Please design the housing between the base and the tip joint of a prosthetic thumb. Datum, mm: housing axis x=y=0; z from the thumb's base hinge, y backward.

The base offers a ø14.36 spigot from z 19 to 40, with a shoulder at z 19 and M2.5 threads on both sides at z 22.2, 15° palmward. Countersunk heads must lie flush there. Inside is a ø10 motor, axis y 2, ending at z 50.

The tip hinges at y 2.5, z 57. It is 9 wide over its bushes and bends 56° palmward on a ø2.97 pivot, 15 between its ø6.5 heads. Its root is round, 5.7 in radius about the hinge; fully bent, its 10.6 wide lug for the link comes down to z 49.8, palmward of y -5.3. A 2 thick link to the tip comes out on the palm side from z 34 on.

A rubber sleeve grips us at z 25.9 to 28.3 with a ø15.2 mouth and pulls towards the base. Its nearest fold leaves us ø18 at z 21 to 24. The tip takes 40 N, 28 beyond its hinge. We need 100 a year.

Most of this part is round, so it is turned and bored from 7075; the fork is then milled and the part anodised.

The skirt over the spigot is 18.3 mm across, and its 1.95 mm wall takes the countersunk heads flush. An M2.5 head needs a 5.5 mm countersink, and the skirt curves away under its rim: with plain 5 mm countersinks in a 17.6 mm skirt, the rim would stand up to 0.6 mm proud. So the 5 mm countersinks go in until their cones begin 0.6 mm below the surface. The head's top then lies 0.35 mm deep; at its 4.7 mm rim the skirt has fallen away by 0.31 mm, which leaves the rim 0.04 mm below the surface.

This skirt is wider than the ø18 that the sleeve's fold leaves us. Even with the 1.5 mm high heads right down on the spigot, flush rims take a skirt of 18 mm, which leaves the fold no air. We therefore ask the sleeve's designer to widen that fold by 0.7 mm, to 18.7 mm, for 0.2 mm of air all round; without that it rubs on the skirt. Next come a 19 mm flange and a 16 mm neck: the rubber mouth is stretched into the neck and pulls against the flange. The neck's wall is only 0.8 mm. Even without the spigot inside, 40 N × 57 mm / 138 mm³ gives 17 MPa.

The barrel is 17 mm with a 14.4 mm bore. The bore narrows to 10.2 mm round the motor's end and closes with a 0.8 mm cap, so the motor reaches into the foot of the fork and the thumb stays short.

The fork is 16 mm wide with a 9.2 mm gap and recessed seats for the pivot heads. A 2.5 mm slot on the palm side lets the link out.

The model, in build123d:

```python
"""Thumb tube. Its origin lies on its own axis."""

import math
from build123d import *

FORK_W = 15
PIVOT_D = 3
LEAD_IN = 0.6
THUMB_L = 57
BARREL_Y, BARREL_D, BARREL_BORE, BARREL_START, BARREL_END, NECK_D, NECK_END = 3, 17, 14.4, 19, 49.4, 16, 28.4  # its end leaves a cutter room
HINGE_Y, BOSS_R, BOSS_W, BOSS_EDGE, WEB_W, YOKE_W, THUMB_HEAD_D = 5.5, 6, 16, 1, 13, 9, 6.5
THUMB_SCREW_Y = 5
THUMB_MOTOR_D, THUMB_GEARHEAD_L, THUMB_CAN_L, THUMB_ENCODER_L = 10, 16, 16, 3
THUMB_MOTOR_Z = 15
THUMB_MOTOR_L = THUMB_GEARHEAD_L + THUMB_CAN_L + THUMB_ENCODER_L
NECK_START = 25.9
FLANGE_D = 19
SKIRT_D = 18.3
TUBE_SCREW_D = 2.5
TUBE_SCREW_Z = 22.2
TUBE_SCREW_DIP = 15
TUBE_SINK_D, TUBE_SINK_DEPTH = 5, 0.6  # the cones begin below the skirt's surface, so that the heads' rims lie flush
BORE_END, CAP_FRONT, CAP_TOP, LINK_SLOT_START = 48.5, -1, 51, 34  # the motor's end lies under a cap in the fork
TUBE_GROOVE_Z, TUBE_GROOVE_W, TUBE_GROOVE_D = 30, 0.7, 16.2
CHANNEL_W = 2.5
CHANNEL_DEEP = 0.5
CUT, KEEP = Mode.SUBTRACT, Mode.INTERSECT
X = Vector(1, 0, 0)
Z = Vector(0, 0, 1)
TO_X = Rot(0, 90, 0)


def point(frame, x=0, y=0, z=0):
    return list((frame * Pos(x, y, z)).position)


def way(frame, x, y, z):
    return list(((frame * Pos(x, y, z)).position - frame.position))


def outline(plane, lobes):
    """A face bounded, anticlockwise, by tangents from lobe to lobe: (u, v) is a corner, (u, v, r) a circle, hollow if r < 0."""
    lobes, runs, edges = [(*c, 0)[:3] for c in lobes], [], []
    for (u, v, r), (p, q, s) in zip(lobes, lobes[1:] + lobes[:1]):
        t = math.atan2(q - v, p - u) - math.asin((s - r) / math.hypot(p - u, q - v))
        runs.append(((u + r * math.sin(t), v - r * math.cos(t)), (p + s * math.sin(t), q - s * math.cos(t)), t))
    for (u, v, r), before, after in zip(lobes, runs[-1:] + runs, runs):
        if r:
            t = before[2] + math.copysign((math.copysign(1, r) * (after[2] - before[2])) % math.tau, r) / 2
            edges.append(Edge.make_three_point_arc(before[1], (u + r * math.sin(t), v - r * math.cos(t)), after[0]))
        edges.append(Edge.make_line(after[0], after[1]))
    return plane * Face(Wire(edges))


def polygon(plane, corners):
    """A face through corners, anticlockwise; (u, v, r) is a corner filleted to r."""
    lobes = []
    for a, b, c in zip(corners[-1:] + corners, corners, corners[1:] + corners[:1]):
        if len(b) == 3 and b[2]:
            p, q = ((Vector(*e[:2]) - Vector(*b[:2])).normalized() for e in (a, c))
            centre = Vector(*b[:2]) + (p + q) * (b[2] / abs(p.cross(q).Z))
            b = (centre.X, centre.Y, math.copysign(b[2], q.cross(p).Z))
        lobes.append(b)
    return outline(plane, lobes)


def rectangle(plane, u0, u1, v0, v1, r=0):
    return polygon(plane, [(u0, v0, r), (u1, v0, r), (u1, v1, r), (u0, v1, r)])


def at_y(y):
    """The (x, z) plane at y; it faces the palm side."""
    return Plane.XZ.offset(-y)


def boss(at, along, d, length, mode=Mode.ADD):
    add(Solid.make_cylinder(d / 2, length, Plane(tuple(at), z_dir=tuple(along))), mode=mode)


def sink(at, along, d, angle=90):
    add(Solid.make_cone(d / 2, 0, d / 2 / math.tan(math.radians(angle / 2)), Plane(tuple(at), z_dir=tuple(along))), mode=CUT)


def hole(at, along, d, depth):
    boss(at, along, d, depth, CUT)


def cross_hole(yz, d, width=40):
    hole((-width / 2, *yz), X, d, width)


def turned(profile):
    revolve(polygon(Plane.XZ, profile), Axis.Z)


TUBE_SCREWS = [Pos(0, 0, TUBE_SCREW_Z) * Rot(0, 0, angle) * TO_X for angle in (-TUBE_SCREW_DIP, 180 + TUBE_SCREW_DIP)]  # from the tube's axis outward
BARREL_PROFILE = [(0, BARREL_START), (SKIRT_D / 2, BARREL_START), (SKIRT_D / 2, NECK_START - 1.1), (FLANGE_D / 2, NECK_START - 0.6), (FLANGE_D / 2, NECK_START), (NECK_D / 2, NECK_START), (NECK_D / 2, NECK_END),
                  (BARREL_D / 2, NECK_END), (BARREL_D / 2, BARREL_END), (0, BARREL_END)]
MOTOR_ROOM_D, MOTOR_ROOM_END = THUMB_MOTOR_D + 0.2, THUMB_MOTOR_Z + THUMB_MOTOR_L + 0.2

hinge, gap = (HINGE_Y - BARREL_Y, THUMB_L), YOKE_W / 2 + 0.1
with BuildPart() as part:
    boss((-BOSS_W / 2, *hinge), X, 2 * BOSS_R, BOSS_W)
    fillet(part.edges().filter_by(GeomType.CIRCLE), BOSS_EDGE)
    extrude(polygon(Plane.YZ, [(-5.4, BARREL_END), (5.4, BARREL_END), (5.4, THUMB_L), (hinge[0] - BOSS_R + 0.1, THUMB_L + 0.5)]), amount=WEB_W / 2, both=True)
    turned(BARREL_PROFILE)
    revolve(rectangle(Plane.XZ, TUBE_GROOVE_D / 2, BARREL_D, TUBE_GROOVE_Z, TUBE_GROOVE_Z + TUBE_GROOVE_W), Axis.Z, mode=CUT)
    extrude(rectangle(Plane.XZ, -gap, gap, BARREL_END, 70, 0.9), amount=12, both=True, mode=CUT)
    with BuildSketch(Plane.XY.offset(BARREL_END)):
        add(rectangle(Plane.XY, -gap, gap, CAP_FRONT - BARREL_Y, BARREL_D))
        Circle(BARREL_D / 2, mode=KEEP)
    extrude(amount=CAP_TOP - BARREL_END)
    hole((0, 0, BARREL_START), Z, BARREL_BORE, BORE_END - BARREL_START)
    hole((0, THUMB_SCREW_Y - BARREL_Y, BORE_END), Z, MOTOR_ROOM_D, MOTOR_ROOM_END - BORE_END)
    sink((0, 0, BARREL_START), Z, BARREL_BORE + LEAD_IN)
    extrude(outline(at_y(CHANNEL_DEEP - BARREL_Y), [(0, z, CHANNEL_W / 2) for z in (LINK_SLOT_START, CAP_TOP + 1)]), amount=8, mode=CUT)
    cross_hole(hinge, PIVOT_D)
    for side in (1, -1):
        hole((side * FORK_W / 2, *hinge), X * side, THUMB_HEAD_D + 0.3, 2)
    for place in TUBE_SCREWS:
        hole(point(place), way(place, *Z), TUBE_SCREW_D + 0.2, 10)
        seat = point(place, z=SKIRT_D / 2 - TUBE_SINK_DEPTH)
        hole(seat, way(place, *Z), TUBE_SINK_D, 2)
        sink(seat, way(place, *-Z), TUBE_SINK_D)

result = part.part
```
